After a breaker has tripped, its toggle must go back to off by itself, and this part turns it there with at least 3 N mm, even at the off stop. It sits round a 5.6 mm hub inside an 11.8 mm bore, with 8 mm of length free; one end bears on a fixed post 5.4 mm in diameter, 10.7 mm from the hub's axis, and the other on the toggle, which winds it up by 68° at every closing. The breaker lives in a dry cabinet; 120,000 a year.

A torsion spring round the hub needs no room of its own. Stainless 301 wire of 0.4 mm is wound left-handed; fitted, with the toggle at off, it has 5.5 turns on a mean diameter of 6.8 mm. It needs no plating.

Its rate is E d⁴ / (64 D n) = 190,000 x 0.0256 / (64 x 6.8 x 5.5) = 2.0 N mm per radian. Fitted with 110° of preload, it gives 3.9 N mm at off and about 6.3 with the toggle thrown. Bending stress is then about 1,000 MPa, which hard spring wire of this size bears.

The model shows the spring free, as it is wound: 5.19 turns on a mean diameter of 7.2 mm, with the legs 110° apart. Fitted at off, the legs are parallel. Wound to that fitted shape it would be slack there, and miss the whole 3 N mm.

Winding up by 68° shrinks the bore from 6.4 to about 6.2 mm, still clear of the hub. The pitch, 0.85 mm free and 0.8 mm fitted, leaves gaps between the turns, so they don't rub, and the coil is 4.8 mm long. The legs are straight: 9.5 mm to reach the post, 6 mm for the toggle.

The model, in FreeCAD:

```python
"""Toggle spring. Round the toggle's hub, wound left-handed: it turns the toggle to off, and so resets a tripped pole.
Drawn free, as it is wound; fitting it at off winds it up by 110°."""

import FreeCAD as App
import Part
from FreeCAD import Vector

TORSION_WIRE = 0.4
TORSION_R = 3.4  # radius, turns and pitch as fitted at off
TORSION_TURNS = 5.5
TORSION_PITCH = 0.8
TORSION_LEGS = (9.5, 6)
TORSION_PRELOAD = 110

# Free, the same wire lies in fewer and wider turns, over the same length of coil
opening = TORSION_TURNS / (TORSION_TURNS - TORSION_PRELOAD / 360)

helix = Part.makeHelix(TORSION_PITCH * opening, TORSION_TURNS * TORSION_PITCH, TORSION_R * opening, 0, True)
turns = helix.Edges[0]
start = turns.valueAt(turns.FirstParameter)
end = turns.valueAt(turns.LastParameter)

profile = Part.Wire(Part.makeCircle(TORSION_WIRE / 2, start, turns.tangentAt(turns.FirstParameter)))
spring = Part.Wire(turns).makePipeShell([profile], True, True)

# Fitting brings the toggle's leg parallel to the post's
ways = (Vector(0, 1, 0), App.Rotation(Vector(0, 0, 1), TORSION_PRELOAD).multVec(Vector(0, 1, 0)))
legs = [
    Part.makeCylinder(TORSION_WIRE / 2 - 0.01, leg + 0.1, point - way * 0.1, way)
    for point, way, leg in zip((start, end), ways, TORSION_LEGS)
]

result = spring.fuse(legs)
Part.show(result)
```
